This fitting takes a vacuum oven's pump line through the rear cover, a 1.2 mm steel sheet with a 14.7 mm hole, and 1,000 are needed a year. Outside, the customer's hose screws onto a male SAE J514 flare for 1/4 in tube: 37°, 7/16-20 UNF, with a 4.4 mm bore; inside, it takes a 3/8 in tube (9.53 mm outside, 7.7 mm bore) with a 20° ferrule and a 9/16-20 nut that covers the last 10 mm of thread, and a 9/16-20 locknut 6.4 mm thick holds the fitting to the sheet. It must throttle the flow as little as it can, stand solvent vapour, and not turn when the hose is tightened.

The flare's 4.4 mm bore is the narrowest place in the line and the standard fixes it, so what I can choose is its length. A 7.5 mm bore runs from the tube end to 6 mm past the sheet, inside the hexagon, and only the last 16 mm are narrow. Carried further, the wide bore would leave under 1 mm of wall at the flare's thread relief.

I turn it from 19 mm hexagon bar in stainless 304, tube end first. The hexagon stays as an 8 mm flange outside the sheet, where a spanner holds it against the hose's torque.

One 9/16-20 thread inside serves both nuts. At 22 mm from the flange to the end there is room for the sheet, the locknut and the tube nut, with 4.4 mm between the nuts. A 9.65 mm socket 10 mm deep guides the tube, with the ferrule's 20° seat at its mouth.

CAD program (OpenSCAD, mm):

```openscad
// Pump port.

$fn = 96;

eps = 0.01;

// 3/8 in tube fitting
LARGE_THREAD = 14.29;
LARGE_SOCKET = 9.65;
LARGE_DEPTH = 10;
LARGE_BORE = 7.5;
UNF = 11.11;
CONE_RISE = 1.75;  // the ferrule's 20 degree seat
CONE_L = 2.4;
PORT_L = 22;
PORT_AF = 19;
PORT_BORE = 4.4;
PORT_THROAT = 6;
PORT = [[12.3, -PORT_L], [LARGE_THREAD, -21], [LARGE_THREAD, -2], [12.4, -2], [12.4, 0], [22, 0], [22, 7], [18.5, 8], [9.2, 8],
        [9.2, 10], [UNF, 10], [UNF, 16.5], [9.1, 17.5], [9.1, 19.2], [4.9, PORT_L]];  // SAE J514 1/4 in, 37 degree flare

// An outline of [diameter, z] revolved about z, with a bore.
module turned(outline, bore = 0) {
    rotate_extrude()
        polygon(concat(
            [[bore / 2, outline[0][1]]],
            [for (p = outline) [p[0] / 2, p[1]]],
            [[bore / 2, outline[len(outline) - 1][1]]]
        ));
}

module hex_bar(flats, length) {
    linear_extrude(length, center = true)
        circle(d = flats / cos(30), $fn = 6);
}

module tube_socket(d, depth) {
    turned([[d, -depth], [d, -CONE_L], [d + CONE_RISE, 0], [d, CONE_L], [d, depth]]);
}

difference() {
    intersection() {
        turned(PORT, PORT_BORE);
        hex_bar(PORT_AF, 2 * PORT_L + 2);
    }
    translate([0, 0, -PORT_L - eps])
        cylinder(d = LARGE_BORE, h = PORT_L + PORT_THROAT + eps);
    translate([0, 0, -PORT_L])
        tube_socket(LARGE_SOCKET, LARGE_DEPTH);
}
```
